A feeding cart sprays water into troughs beside it. One of its two nozzles has to be held above a chassis rail, and this part is the link between them.

- The rail is a 50 mm square tube with 2 mm walls and corners of 4 mm radius. Datum: its top face and outer side.
- The nozzle comes with a flat plate that bears on this part's outer face, 8 mm in from the rail's outer side.
- The plate has two M6 bolts, 40 mm apart along the rail and 28 mm above its top. Their nuts, with 14.2 mm flanges, go on the inner side.
- Worst load: 100 N down on the nozzle's end, which tips this part outward with about 9 N m.
- Wet, dusty air with ammonia; hosed weekly.
- 120 a year.

The job is a short upright wall on the rail with two bolt holes, so a flat laser-cut plate of S235 does it. It welds straight to the mild steel rail and is painted with it.

The plate is 70 mm long, 45 mm high and 5 mm thick. The holes are 6.6 mm, 20 mm either side of the middle and 28 mm up. That leaves 15 mm from hole centre to the ends and 17 mm to the top, and the nuts' flanges stay about 21 mm above the rail, clear of the weld.

The plate's weakest section runs through both holes: 70 − 13.2 = 56.8 mm wide, with a section modulus of 56.8 × 5² / 6 = 237 mm³. The 9 N m gives 38 MPa there, low for S235. The foot is 66 mm between its rounded corners and sees less. The rail's 2 mm wall under it sees more: over the foot's length its section modulus is 66 × 2² / 6 = 44 mm³. Even if the wall on one side of the plate took all 9 N m, that would be 205 MPa, still under the 235 MPa at which S235 yields. Corners are rounded 2 mm.

The model, in OpenSCAD:

```openscad
// Nozzle lug. z = 0 is the rail's top and y runs along the rail; x = 0 is the lug's outer face, 8 mm in from the rail's outer side, and x points inward.

$fn = 96;
eps = 0.01;

CLEAR_6 = 6.6;  // clearance hole

DECK = 200;
LOW_Z = 342;
NOZZLE_Z = 285;
NOZZLE_SCREW_YS = [-20, 20];
NOZZLE_PLATE_W = 70;
NOZZLE_PLATE_T = 5;
NOZZLE_PLATE_H = 45;
NOZZLE_PLATE_R = 2;
NOZZLE_LUG_Z = 2 * NOZZLE_Z - LOW_Z;

module oblong(u0, u1, v0, v1, radius) {
    offset(r = radius)
        offset(delta = -radius)
            translate([u0, v0])
                square([u1 - u0, v1 - v0]);
}

module lug() {
    rotate([90, 0, 90])
        difference() {
            linear_extrude(NOZZLE_PLATE_T)
                oblong(-NOZZLE_PLATE_W / 2, NOZZLE_PLATE_W / 2, 0, NOZZLE_PLATE_H, NOZZLE_PLATE_R);
            for (y = NOZZLE_SCREW_YS)
                translate([y, NOZZLE_LUG_Z - DECK, -eps])
                    cylinder(d = CLEAR_6, h = NOZZLE_PLATE_T + 2 * eps);
        }
}

lug();
```
